A robot's cables rise through the middle of its hollow turning reducer, and a fixed sleeve must keep them away from the grease and the turning parts. The bundle is 48 mm across and twists 160° each way inside it. Measured upward from the underside of the base's ceiling, the sleeve passes an 80 mm bore, an O-ring for 80 mm at 37 mm, and, from 79 mm on, a part with an 84 mm bore that spins at about 850 rpm. A rotating shaft seal, 80 x 100 x 10, runs on it between 191 and 201 mm. Below the ceiling there is free room 120 mm across, and the ceiling can be tapped 12 mm deep. We need 300 a year.

The sleeve has to be a smooth seal surface outside and a safe cable way inside. I turn it from C45 tube. The outside is 79.9 mm, which enters the 80 mm bore and clears the spinning part by 2 mm all round. The bore stays as drawn at 70 mm: that leaves the 48 mm bundle 11 mm on each side to twist, and saves boring 210 mm deep.

Both mouths have 2 mm chamfers inside, because cables that twist would chafe on a sharp edge. The tube rises 204 mm above the ceiling, 3 past the seal. The seal's track decides the steel and its finish: S235 has only about 120 HB where a lip seal wants 45 HRC, and the fine spiral that turning leaves can carry grease past the lip. So the tube is C45, induction-hardened to at least 45 HRC from 188 to 203 mm above the ceiling's underside, and then plunge-ground there to 79.9 mm and Ra 0.2 to 0.8 µm.

It goes in from below, so its foot is a collar, 103 mm across and 6 thick, with four M5 screws on a 92 mm circle. They carry little more than the seal's drag.

CAD program (build123d, mm):

```python
"""Cable sleeve."""

import math
from typing import NamedTuple
from build123d import *

UP = (0, 0, 1)
DOWN = (0, 0, -1)
LEFT = (0, 1, 0)
FORE = (1, 0, 0)
LEAD = 0.5
PILOT_PLAY = 0.1
PITCH = {3: 0.5, 4: 0.7, 5: 0.8, 6: 1, 8: 1.25, 10: 1.5, 12: 1.75, 16: 2, 20: 1.5}  # M20 is the fine thread of panel fittings
CLEAR = {3: 3.4, 4: 4.5, 5: 5.5, 6: 6.6, 8: 9, 10: 11, 12: 13.5, 16: 17.5}
SINK = {4: 8, 5: 10, 6: 11, 8: 15, 10: 18, 12: 20}
REAMED = 0.2


class Holes(NamedTuple):
    """A pattern of holes, entering the xy plane of place from its +z side."""
    place: Location
    spots: list
    d: float
    deep: float
    kind: str = "drill"  # drill, ream, tap or countersink
    through: bool = True
    sink: tuple = (0, 0)  # counterbore: across, deep
    point: float = 0  # the cone that the drill leaves, over its diameter


def at(point, way=UP, turn=0):
    """A place whose z points along way, and whose x points forward where it can."""
    way = Vector(way).normalized()
    ahead = Vector(LEFT) if abs(way.Y) < 1e-9 and abs(way.X) > 1e-9 else Vector(FORE) - way * way.X
    return Location(Plane(point, x_dir=ahead, z_dir=way)) * Rot(0, 0, turn)


def polar(r, angle, centre=(0, 0)):
    return (centre[0] + r * math.cos(math.radians(angle)), centre[1] + r * math.sin(math.radians(angle)))


def ring(r, count, start=0):
    return [polar(r, start + 360 * k / count) for k in range(count)]


def clear(place, spots, size, deep, sunk=0):
    return Holes(place, spots, CLEAR[size], deep, sink=(SINK[size], sunk) if sunk else (0, 0))


def level(z, way=UP):
    return at((0, 0, z), way)


def chamfered(profile):
    """The corners (r, z) of a turned profile whose points may carry a chamfer as a third number."""
    points = []
    for before, here, after in zip(profile[-1:] + profile[:-1], profile, profile[1:] + profile[:1]):
        for other in (before, after) if len(here) > 2 else ():
            share = here[2] / math.dist(here[:2], other[:2])
            points.append((here[0] + (other[0] - here[0]) * share, here[1] + (other[1] - here[1]) * share))
        points += [here] if len(here) == 2 else []
    return points


def spun(profile):
    return Solid.revolve(Face(Wire.make_polygon([(r, 0, z) for r, z in chamfered(profile)])), 360, Axis.Z)


def turn(profile, place=Location(), mode=Mode.ADD):
    add(spun(profile).moved(place), mode=mode)


def stairs(steps, lead=0):
    """The profile of a stepped hole under z = 0."""
    profile, top = [(0, 0)], 0
    for across, deep in steps:
        profile += [(across / 2 + lead, 0), (across / 2, -lead)] if lead and not top else [(across / 2, -top)]
        profile.append((across / 2, -deep))
        top = deep
    return profile + [(0, -top)]


def drill(*patterns):
    for h in patterns:
        steps = [h.sink] * bool(h.sink[0]) + [(h.d, h.deep)]
        if h.kind == "tap" and not h.through:
            steps.append((h.d - PITCH[h.d], h.deep + 2 * PITCH[h.d]))
        if h.kind == "ream" and not h.through and not h.point:
            steps.append((h.d - REAMED, h.deep + 1))
        profile = stairs([(h.d, h.deep)], (h.sink[0] - h.d) / 2) if h.kind == "countersink" else stairs(steps)
        hole = spun([*profile[:-1], (0, profile[-1][1] - h.point * steps[-1][0])])
        add([hole.moved(h.place * Pos(*spot)) for spot in h.spots], mode=Mode.SUBTRACT)


def plain(profile, *patterns):
    """A turned piece with its holes."""
    with BuildPart() as piece:
        turn(profile)
        drill(*patterns)
    return piece.part


CEILING_Z = 157
SLEEVE_D, SLEEVE_BORE, SLEEVE_COLLAR, SLEEVE_TOP, SLEEVE_RING = 80, 70, (103, 6), 361, ring(46, 4, 45)  # its collar under the base's ceiling
SLEEVE_HOLES = clear(level(-SLEEVE_COLLAR[1], DOWN), SLEEVE_RING, 5, SLEEVE_COLLAR[1])
# C45; for the seal's lip, the outside is hardened to at least 45 HRC and plunge-ground from z = 188 to 203
SLEEVE = [(SLEEVE_BORE / 2, -SLEEVE_COLLAR[1], 2), (SLEEVE_COLLAR[0] / 2, -SLEEVE_COLLAR[1], LEAD), (SLEEVE_COLLAR[0] / 2, 0, LEAD), ((SLEEVE_D - PILOT_PLAY) / 2, 0),
          ((SLEEVE_D - PILOT_PLAY) / 2, SLEEVE_TOP - CEILING_Z, 1), (SLEEVE_BORE / 2, SLEEVE_TOP - CEILING_Z, 2)]

result = plain(SLEEVE, SLEEVE_HOLES)
```
